This end piece carries a 29 kg robot motor on its gearbox and holds the shaft's front bearing. Datum: gearbox face, z rearward; angles from the harness side, counter-clockwise seen from the rear.

- Gearbox: 100 H7 bore, 18 mm deep, hot oil inside; four M12 screws with 24 mm washers, 200 mm circle, 45° and every 90°.
- Bearing 45x85x19 at z 7 to 26. A ring with four M5 screws (103 mm circle, 45°) clamps its outer race. A 65 mm nut sits in front, from z -3.
- Lip seal 40x62x7; the shaft's seal land runs from z -22 to -8.
- Motor tube: face at z 19, bore 164 mm, 8 deep; four M8 threads, 187 mm circle, 29.5° and every 90°; 5 mm dowel at radius 90, 63°.

Peak bearing load: 3.8 kN radial, 0.9 kN axial either way. Temperature 100 °C. Room: 200 mm square. We need 1,500 a year.

The bearing, seal, gearbox bore and motor tube must share one axis, so these seats are all turned on one casting. A356 in a gravity die gives the ribbed shape without cutting it from a thick block.

The plate is 180 mm square and 19 mm thick. Its R35 corners reach 112.8 mm from the axis, just past the washers' edge at 112 mm. The M8 screws enter from the gearbox face. Pockets 10 mm deep sink their 8 mm heads and leave 9 mm of metal under them.

The boss ends at z 25.8, so the bearing stands 0.2 mm proud and the clamping ring bears on the race first. Between boss and register, cast pockets leave a 9 mm web and eight 5 mm ribs.

The spigot is 16 mm high, with a groove for a 3 mm O-ring. A second groove, for a 2 mm cord, seals the register in the tube. Faces that slide from the die have draft.

CAD program (CadQuery, mm):

```python
"""Front flange."""

import math
import cadquery as cq

FRAME = 180
DRAFT = 1
CORE_DRAFT = 3
FLANGE_T, FLANGE_CORNER, FLANGE_EDGE = 19, 35, 1
MOUNT_PCD, MOUNT_HOLE = 200, 13.5  # four M12 screws with washers into the robot's gearbox
SPIGOT_D, SPIGOT_H = 100, 16  # h7 in the gearbox's bore
SPIGOT_RING_AT = -10
SPIGOT_RING_BORE = 95
SPIGOT_GROOVE = 4
DISH_D, DISH = 82, 2.5
TIE_PCD, TIE_ANGLE = 187, 29.5
TIE_POCKET = 16
FRONT_POCKET_DEPTH = 10
LOBE_PCD, LOBE_ANGLE = 180, 63  # the dowel to the motor tube sits at the first of these places
DOWEL_D = 5
DOWEL_HOLE = 7
REGISTER_D, REGISTER_L, REGISTER_PLAY = 164, 7, 0.1
RING_GROOVE = 2.65
RING_ROOT = 160.8
CLEAR = {3: 3.4, 4: 4.5, 5: 5.5, 6: 6.6, 8: 9}
PITCH = {3: 0.5, 4: 0.7, 5: 0.8, 6: 1, 8: 1.25}
SEAL_D, SEAL_W, SEAL_AT = 62, 7, DISH - SPIGOT_H
FRONT_OD = 85
FRONT_W = 19
FRONT_AT = 7
FRONT_END, KEEPER_NIP = FRONT_AT + FRONT_W, 0.2  # the outer ring stands proud, so that the keeper clamps even the narrowest
FLANGE_END = FRONT_END - KEEPER_NIP
NUT_W = 10
NUT_ROOM = 75
KEEPER_PCD = 103
KEEPER_TAP = 13
CORE_OUT_ID, CORE_OUT_OD, FLANGE_WEB, FLANGE_RIBS, RIB_W = 120, 150, 9, 8, 5


def polar(radius, angle):
    return radius * math.cos(math.radians(angle)), radius * math.sin(math.radians(angle))


def circle_of(pcd, count, first=0):
    return [polar(pcd / 2, first + 360 * k / count) for k in range(count)]


def slope(depth, angle):
    return depth * math.tan(math.radians(angle))


def groove(root_d, z, width, top_d):
    return cq.Workplane("XY", origin=(0, 0, z)).circle(top_d / 2).circle(root_d / 2).extrude(width)


def tapped(size, depth):
    """A blind tapped hole below z = 0: the thread at its major diameter, then the drilled room under it."""
    core, drilled = (size - PITCH[size]) / 2, depth + 3 * PITCH[size]
    return (
        cq.Workplane("XZ")
        .polyline([(0, 0), (size / 2, 0), (size / 2, -depth), (core, -depth), (core, -drilled), (0, -drilled - slope(core, 20))])
        .close()
        .revolve(360, (0, 0, 0), (0, 1, 0))
    )


TIES = circle_of(TIE_PCD, 4, TIE_ANGLE)
LOBES = circle_of(LOBE_PCD, 4, LOBE_ANGLE)
FRONT_DOWEL = LOBES[0]
MOUNTS = circle_of(MOUNT_PCD, 4, 45)
KEEPER_SCREWS = circle_of(KEEPER_PCD, 4, 45)
REGISTER_R = (REGISTER_D - REGISTER_PLAY) / 2
RING_AT = (REGISTER_L - RING_GROOVE) / 2


def flange_plate():
    outline = cq.Sketch().rect(FRAME, FRAME).vertices().fillet(FLANGE_CORNER)
    return cq.Workplane("XY", origin=(0, 0, FLANGE_T)).placeSketch(outline).extrude(-FLANGE_T, taper=DRAFT)


def flange_bore():
    """Dish, seal seat, room for the nut and bearing seat, from the spigot's face to the flange's end"""
    nut_at = FRONT_AT - NUT_W - 1
    return (
        cq.Workplane("XZ")
        .moveTo(0, -SPIGOT_H)
        .lineTo(DISH_D / 2, -SPIGOT_H)
        .lineTo(DISH_D / 2 - DISH, SEAL_AT)
        .lineTo(SEAL_D / 2 + 0.6, SEAL_AT)
        .lineTo(SEAL_D / 2, SEAL_AT + 0.6)
        .lineTo(SEAL_D / 2, SEAL_AT + SEAL_W)
        .lineTo(SEAL_D / 2 - 3, SEAL_AT + SEAL_W)
        .lineTo(SEAL_D / 2 - 3, nut_at)
        .lineTo(NUT_ROOM / 2 - 2, nut_at)
        .tangentArcPoint((2, 2))
        .lineTo(NUT_ROOM / 2, FRONT_AT)
        .lineTo(FRONT_OD / 2, FRONT_AT)
        .lineTo(FRONT_OD / 2, FLANGE_END - 0.8)
        .lineTo(FRONT_OD / 2 + 0.8, FLANGE_END)
        .lineTo(0, FLANGE_END)
        .close()
        .revolve(360, (0, 0, 0), (0, 1, 0))
    )


def flange_core_outs():
    """Cast pockets between the bearing boss and the register, parted by ribs"""
    top = FLANGE_END + 2
    plan = (
        cq.Sketch()
        .circle(CORE_OUT_OD / 2)
        .circle(CORE_OUT_ID / 2, mode="s")
        .parray(CORE_OUT_OD / 2, 0, 360, FLANGE_RIBS)
        .rect(CORE_OUT_OD / 2, RIB_W, mode="s")
        .reset()
        .vertices()
        .fillet(5)
    )
    return (
        cq.Workplane("XY", origin=(0, 0, top))
        .placeSketch(plan)
        .extrude(FLANGE_WEB - top, taper=CORE_DRAFT)
        .faces("<Z")
        .edges()
        .fillet(3)
    )


spigot = cq.Workplane("XY").circle(SPIGOT_D / 2).extrude(-SPIGOT_H).faces("<Z").edges().chamfer(1)
register = (
    cq.Workplane("XY", origin=(0, 0, FLANGE_T))
    .circle(REGISTER_R)
    .extrude(FLANGE_END - FLANGE_T)
    .faces(">Z")
    .edges()
    .chamfer(0.8)
)

flange = (
    flange_plate()
    .faces("<Z")
    .edges()
    .chamfer(FLANGE_EDGE)
    .union(spigot)
    .union(register)
    .cut(flange_bore())
    .cut(groove(SPIGOT_RING_BORE, SPIGOT_RING_AT - SPIGOT_GROOVE / 2, SPIGOT_GROOVE, SPIGOT_D))
    .cut(groove(RING_ROOT, FLANGE_T + RING_AT, RING_GROOVE, REGISTER_D))
    .cut(flange_core_outs())
)

tie_pocket = (
    cq.Workplane("XY")
    .center(TIES[0][0] + TIE_POCKET / 2, TIES[0][1])
    .slot2D(2 * TIE_POCKET, TIE_POCKET)
    .extrude(FRONT_POCKET_DEPTH)
)
for k in range(4):
    flange = flange.cut(tie_pocket.rotate((0, 0, 0), (0, 0, 1), 90 * k))

flange = (
    flange
    .cut(cq.Workplane("XY").pushPoints(MOUNTS).circle(MOUNT_HOLE / 2).extrude(FLANGE_T))
    .cut(cq.Workplane("XY").pushPoints(TIES).circle(CLEAR[8] / 2).extrude(FLANGE_T))
    .cut(cq.Workplane("XY", origin=(0, 0, FLANGE_T)).pushPoints([FRONT_DOWEL]).circle(DOWEL_D / 2).extrude(-DOWEL_HOLE))
)

keeper_hole = tapped(5, KEEPER_TAP)
for x, y in KEEPER_SCREWS:
    flange = flange.cut(keeper_hole.translate((x, y, FLANGE_END)))

result = flange
```
